Background: a spraying drone stands on two tubular skids. Their cross tubes are clamped under the frame's lower plate at four places. This is the clamp's upper half, between tube and plate.

Requirements, from the tube's axis:
- the tube is 22 mm outside and runs level;
- the plate's flat underside is 18 mm above the axis;
- two M4 screws, 17 mm to either side, come up from below through both halves into nuts in the plate;
- the lower half's faces lie 0.5 mm below the axis, and the halves must not touch before the tube is gripped;
- the machine weighs up to 460 N; on rough ground it may rest on two opposite corners of the skids, 230 N each, 284 mm to the side of its middle; the clamps sit only 99 mm from the middle, so the nearer saddle carries up to 230 x (284 + 99) / (2 x 99) = 445 N;
- mud, rain and spray;
- 1,600 a year.

Seen along the tube, this is a flat outline: a block with a half-round in its lower edge. So it is laser-cut from 8 mm 6061-T6 plate, and only the two screw holes are drilled across afterwards. A machined or cast clamp would cost more for the same shape.

The block is 43 mm wide and reaches up to the plate at 18 mm, which leaves 7 mm of metal over the tube. Its lower faces stop 0.5 mm above the axis, so 1 mm stays open between the halves and the screws' force goes into the tube.

The 4.5 mm holes leave 3.75 mm of metal toward the tube, 2.25 mm outside and 1.75 mm in front and behind. With 445 N on it, the tube presses with 445 / (22 x 8) = 2.5 MPa. The corners have 0.5 mm radii.

The model, in OpenSCAD:

```openscad
// Skid saddle, lying on its side: the tube's axis is the z axis, and y points up to the plate.

$fn = 96;
eps = 0.01;

BOTH = [-1, 1];
CLEAR = 4.5;  // M4
ARM_Z = 510;
ROOT = 46;
PLATE_T = 2;
FLOOR_Z = ARM_Z - ROOT / 2;
UNDER_Z = FLOOR_Z - PLATE_T;
SKID_D = 22;
CROSS_Z = 467;
SKID_CLAMP_T = 8;
SKID_CLAMP_W = 43;
SKID_SCREW_X = 17;
SKID_CLAMP_GAP = 1;
SADDLE_H = UNDER_Z - CROSS_Z;
FILLET_R = 0.5;

module saddle_holes() {
    for (x = BOTH)
        translate([x * SKID_SCREW_X, SADDLE_H + eps, SKID_CLAMP_T / 2])
            rotate([90, 0, 0])
                cylinder(d = CLEAR, h = SADDLE_H + eps);
}

module saddle_outline() {
    offset(r = FILLET_R) offset(delta = -FILLET_R)
        difference() {
            translate([-SKID_CLAMP_W / 2, SKID_CLAMP_GAP / 2])
                square([SKID_CLAMP_W, SADDLE_H - SKID_CLAMP_GAP / 2]);
            circle(d = SKID_D);
        }
}

module saddle() {
    difference() {
        linear_extrude(SKID_CLAMP_T) saddle_outline();
        saddle_holes();
    }
}

saddle();
```
